In a compact robot gearbox, three planet gears turn between two halves of a carrier. This is the rear half. Sixteen are needed a year. The datum is the gearbox axis and the face towards the planets.

- Holds three closed drawn-cup needle bearings, 8 mm outside and 8 mm long, on a 15 mm radius at 0°, 120° and 240°. The cups are pressed in from the planets' side and may not stand proud.
- Joins the front half at three posts, 4.97 mm across, on a 15.4 mm radius at 60°, 180° and 300°. They reach 1.5 mm behind the datum face and have M2.5 threads 7 mm deep.
- The sun gear, 7.3 mm over its teeth, passes through the middle at assembly.
- A ring magnet with a 42.06 mm bore, 6 mm wide, is glued round it at the rear.
- A fixed wall stands 8.5 mm behind the datum.
- Peak load is 300 N on each bearing, along the direction of rotation. It runs in grease.

The three bearings must line up with those in the front half, so needle seats and post sockets are milled in one set-up. 7075-T6 aluminium is light, and it doesn't disturb the ring magnet.

The plate is a 42 mm disc, 8 mm thick. That is the full length of the cups and leaves 0.5 mm to the wall behind. The seats are 7.98 mm, a light press for thin drawn cups, with 2 mm of metal outside them.

The posts enter 5 mm sockets, 1.5 mm deep, so they take the torque and the screws only clamp. Three bearings at 300 N put about 290 N on each post, and the 0.3 mm lead-in leaves 1.2 mm of straight wall to carry it: 290 / (5 × 1.2) = 48 MPa, which is little for 7075-T6.

The M2.5 heads are sunk 4.7 mm, which leaves 1.8 mm under them. An 8 mm screw then has 6.2 mm in the post's 7 mm thread, and its head stays clear of the wall. The 9 mm middle hole passes the sun with 0.85 mm all round.

The model, in build123d:

```python
"""Carrier plate. The datum face, towards the planets, is at z = -14; the rear face is at z = -22."""

import math
from build123d import *

LIGHT_PRESS = 0.02
SEAT_LEAD = 0.3
CLEARANCE = {2: 2.4, 2.5: 2.9, 3: 3.4, 4: 4.5}
COUNTERBORE = {2: 4.3, 2.5: 5, 3: 6, 4: 8}
NEEDLE_CUP = (4, 8, 8)
NEEDLE_SEAT = NEEDLE_CUP[1] - LIGHT_PRESS
MODULE = 0.5
SUN_TEETH = 12
WHEEL_TEETH = 48
PLANET_R = MODULE * (SUN_TEETH + WHEEL_TEETH) / 2
PLATE_Z = -14
POST_Z = -15.5
POST_D = 5
POST_R = 15.4
PLATE_D = 42
DOWNWARD = (Align.CENTER, Align.CENTER, Align.MAX)
FLIP = Rot(180, 0, 0)


def polar(radius, angle):
    return radius * math.cos(math.radians(angle)), radius * math.sin(math.radians(angle))


def circle_of(radius, count, start=0):
    return [polar(radius, start + 360 * k / count) for k in range(count)]


def on_top(z, points):
    return [Pos(x, y, z) for x, y in points]


def underneath(z, points):
    return [Pos(x, y, z) * FLIP for x, y in points]


def bore(places, d, depth, lead=0):
    with Locations(*places):
        Cylinder(d / 2, depth, align=DOWNWARD, mode=Mode.SUBTRACT)
        if lead:
            Cone(d / 2, d / 2 + lead, lead, align=DOWNWARD, mode=Mode.SUBTRACT)


def counterbored(places, d, sunk, depth):
    bore(places, CLEARANCE[d], depth)
    bore(places, COUNTERBORE[d], sunk)


PLANETS, POSTS = circle_of(PLANET_R, 3), circle_of(POST_R, 3, 60)
PLATE_BACK, PLATE_SUNK = PLATE_Z - NEEDLE_CUP[2], 4.7

with BuildPart() as plate:
    with BuildSketch(Plane.XY.offset(PLATE_BACK)):
        Circle(PLATE_D / 2)
    extrude(amount=NEEDLE_CUP[2])
    Hole(9 / 2)
    bore(on_top(PLATE_Z, PLANETS), NEEDLE_SEAT, NEEDLE_CUP[2], SEAT_LEAD)
    bore(on_top(PLATE_Z, POSTS), POST_D, PLATE_Z - POST_Z, SEAT_LEAD)
    counterbored(underneath(PLATE_BACK, POSTS), 2.5, PLATE_SUNK, NEEDLE_CUP[2])

result = plate.part
```
